A decoration for a toy rover: a flame that seems to burst from behind a rear wheel.

- It sits on one connector in a stack on the wheel's axis, between two other layers, each 3.0 mm away.
- Datum: the connector's centre. Its hole is a hexagon 10 mm across flats with R2 corners, one of them on +X. The flange is 17 mm across flats and grips in a 0.45 mm gap.
- The wheel is 58 mm across. Every point of the flame should show at least 15 mm beyond the tread.
- The connectors carry the wheel's moment of about 47 N mm. The flame itself only meets fingers, which may bend it by 45°.
- No sharp tips, and nothing that fits a cylinder 31.7 mm across.
- The connector stays on under a 90 N pull.
- Packed flat, at most 170 mm long; 50,000 a year.

Since the flame carries nothing but a finger's touch, it can be plain sheet: 0.5 mm PP synthetic paper, die-cut and left flat. It bends under a finger and springs back.

A round lobe of 15 mm radius surrounds the connector, and the body sweeps away from it to one side into three claws. Their tips lie 59, 47 and 69 mm from the axis. Beyond a tread of 29 mm radius they show by 30, 18 and 40 mm, so even the shortest is seen behind the wheel.

The tips are rounded to 4, 2.5 and 3.5 mm, so that they don't prick. The hollows between the claws have radii of 4.5 and 4 mm, which a bent steel rule can follow and which give a tear no sharp corner to start from.

The whole piece is 83 × 66.5 mm, far too large for the small-parts cylinder.

The model, in CadQuery:

```python
"""Claw flame, left flat, with the middle of the sheet at z = 0."""

import math
import cadquery as cq

SHEET = 0.5
KEY = 10.0
KEY_CORNER = 2.0
LOBE = 15.0
FLAME = [  # it starts from its lobe
    (14.5, 26.5, -15), (-39.5, 13.5, 39.5), (-28, 47.5, 4), (-25.5, 27.5, -4.5), (-39.5, 21.5, 2.5),
    (-40.5, 11.5, -4), (-64.5, 10.5, 3.5), (-30, 34, 44), (-16.5, -25.5, -15),
]


def belt(rounds):
    """For each circle of an outline: its centre, its radius, the angle at which the belt meets it, and the angle that it wraps."""
    leaves = []
    for (x0, y0, r0), (x1, y1, r1) in zip(rounds, rounds[1:] + rounds[:1]):
        lean = (r0 - r1) / math.hypot(x1 - x0, y1 - y0)
        leaves.append(math.degrees(math.atan2(y1 - y0, x1 - x0) - math.acos(lean)))
    return [((x, y), r, leaves[k - 1], (leaves[k] - leaves[k - 1]) % math.copysign(360, r)) for k, (x, y, r) in enumerate(rounds)]


def on_circle(centre, r, angle):
    return centre[0] + r * math.cos(math.radians(angle)), centre[1] + r * math.sin(math.radians(angle))


arcs = [
    [on_circle(centre, r, start + share * wrap) for share in (0, 0.5, 1)]
    for centre, r, start, wrap in belt([(0, 0, LOBE), *FLAME])
]

outline = cq.Workplane("XY", origin=(0, 0, -SHEET / 2)).moveTo(*arcs[0][0]).threePointArc(*arcs[0][1:])
for start, middle, end in arcs[1:]:
    outline = outline.lineTo(*start).threePointArc(middle, end)
sheet = outline.close().extrude(SHEET)

key = (
    cq.Workplane("XY", origin=(0, 0, -KEY / 2))
    .polygon(6, KEY / math.cos(math.radians(30)))
    .extrude(KEY)
    .edges("|Z")
    .fillet(KEY_CORNER)
)

result = sheet.cut(key)
```
